- Fixed axle for one compound gear in a small servo. Heights in mm above the gear deck.
- Lower seat: a blind hole of 2.08 diameter in a glass-filled plastic tower, from 2.9 to 5.55. The motor's pinion turns just below it, so the hole cannot go deeper.
- Upper seat: a blind hole of 2.0 diameter in the plastic lid, from 10.3 to 12.1. The lid is lowered over the pin last and must come off again.
- The gear's steel bore is 2.01 and runs from 5.6 to 10.15, at up to 820 rpm, in grease.
- At stall the gear is pushed sideways with 42 N at 8.95 and 13 N at 2.7.
- The pin must neither turn nor lift when the lid is removed.
- 30,000 a year.

Wear decides the material here, not strength: 42 N between the two seats bends a 2 mm pin to only about 50 MPa. A steel gear turning on it calls for a hard, smooth surface, so the pin is cut from bearing-steel wire, hardened and ground to 1.995 mm. That gives 0.015 mm of running play in the gear and a push fit in the lid.

The foot stays at the wire's size, 2.1 mm on average, and carries a straight knurl 2.4 mm long. Its crests bite into the tower's plastic, so the pin stays put when the lid comes off. The knurl ends 0.25 mm below the tower's top, clear of the gear.

At 9.0 mm long, the pin enters the lid by 1.6 mm and stops 0.2 mm short of the hole's end, so it never holds the case joint open. Chamfers of 0.2 mm at both ends guide it into its seats.

The model, in CadQuery:

```python
"""Rear pin. z = 0 is the end of its foot, 2.9 above the gear deck. The foot's straight knurl is drawn plain, at its mean size."""

import cadquery as cq

PIN_SEAT_D, PIN_PLAY, PIN_CHAMFER = 2.0, 0.005, 0.2  # the pin is a push fit in the lid
PIN_D = PIN_SEAT_D - PIN_PLAY
PIN_WIRE_D = 2.1
REAR_PIN_L = 9.0
REAR_KNURL_L = 2.4

pin = (
    cq.Workplane("XY")
    .circle(PIN_WIRE_D / 2)
    .extrude(REAR_KNURL_L)
    .faces(">Z")
    .workplane()
    .circle(PIN_D / 2)
    .extrude(REAR_PIN_L - REAR_KNURL_L)
    .faces("<Z or >Z")
    .edges()
    .chamfer(PIN_CHAMFER)
)

result = pin
```
